Every motor amplifier board is traced by its serial number, which service staff read on top of the black anodised heat sink.

- Datum: left front corner of the heat sink's top face, which is 109 x 19.5 mm and flat.
- Neighbours on that face: another label ends at x = 77.0; a screw head of 5.6 diameter is centred at x = 104.3, y = 8.
- Print field needed: 19 x 12 mm, dark on light, printed later.
- The face reaches 90 °C at most, in moving air; dust is blown off with dry air.
- It must shed no fibres, since the machine handles bare chips.
- One for each board, 400 a year, with no money for a cutting tool.

White self-adhesive polyester film, 0.1 thick, suits the 90 °C face and, unlike paper, has no fibres to shed. A laser cuts it, so no die has to be paid for.

Between the other label and the screw head there are 24.5 mm. The label is 21.5 wide, which leaves 3 to share between both sides when it is applied by hand. At 14.5 high it stays within the 19.5 face. The print field keeps a margin of 1.25 all round.

The corners are rounded to 0.5, because a sharp corner is the first to lift in moving air. The label is left blank for printing.

The part in build123d (millimetres):

```python
"""Serial label. Origin: the middle of its adhesive side, which goes to x = 89, y = 9.2 on the heat sink's top face."""

from build123d import *

FILM_T, CORNER_R = 0.1, 0.5
SERIAL_LABEL = (21.5, 14.5)


def make_label(width, height):
    with BuildPart() as label:
        with BuildSketch():
            RectangleRounded(width, height, CORNER_R)
        extrude(amount=FILM_T)
    return label.part


result = make_label(*SERIAL_LABEL)
```
